- Outward stop of a sprung shank. It rides on the end of a rod and strikes the end face of a fixed sleeve.
- Datum: that end face, 19.95 mm outside with a 12 mm hole.
- The rod is 7.8 mm in diameter. Its end stands 1.0 mm out of the datum face when the cap touches, and has an M4 thread 9 mm deep.
- The screw is an M4 × 10 countersunk, with a head cone of 8.96 mm.
- The cap must sit centred on the rod and pass through a 20 mm clamp.
- It travels 20 mm backward, with 30 mm of free room behind the sleeve.
- Load: 26 N at rest; an estimated 3.1 kN if the shank is let go from full travel.
- 500 a year.

The blow decides the shape. An 18 mm flange overlaps the sleeve's 12 mm hole by 3 mm all round and still passes the clamp. It is 1 mm thick, and shear at the 12 mm hub is 3.1 kN on 38 mm², or 82 MPa. Bending adds to that, so the let-go blow has to be tested.

The hub brings the whole cap to 3.5 mm, which makes room for the screw's countersink behind a recess. The recess, 8 mm wide and 1 mm deep, takes the rod's end and centres the cap, so the screw only has to pull. At full travel the cap reaches 23.5 mm behind the sleeve.

It is turned from 6061-T6: hub and flange first, then the recess from the other side, held on the hub. Tumbling and anodising finish it.

The model, in CadQuery:

```python
"""End cap. It stops the rod against the sleeve's end; its recess centres it on the rod.

Z = 0 is the hub's free face. When the cap touches, the sleeve's end face is at Z = 3.5, with the sleeve above it.
"""

import cadquery as cq

LEAD_IN = 0.3
CLEARANCE = {3: 3.4, 4: 4.5, 5: 5.5}
CAP_D, CAP_T, CAP_FLANGE_D, CAP_FLANGE = 12, 3.5, 18, 1
TAIL_D = 8
CAP_RECESS = 1
TAIL_SCREW = 4
TAIL_SCREW_HEAD = 8.96

cap = (
    cq.Workplane("XY")
    .circle(CAP_D / 2)
    .extrude(CAP_T)
    .faces("<Z")
    .edges()
    .chamfer(LEAD_IN)
    .faces(">Z")
    .workplane()
    .circle(CAP_FLANGE_D / 2)
    .extrude(-CAP_FLANGE)
)
cap = cap.faces(">Z").workplane().hole(TAIL_D, CAP_RECESS)
cap = cap.faces(">Z").edges(cq.selectors.RadiusNthSelector(0)).chamfer(LEAD_IN)
cap = cap.faces("<Z").workplane().cskHole(CLEARANCE[TAIL_SCREW], TAIL_SCREW_HEAD, 90)

result = cap
```
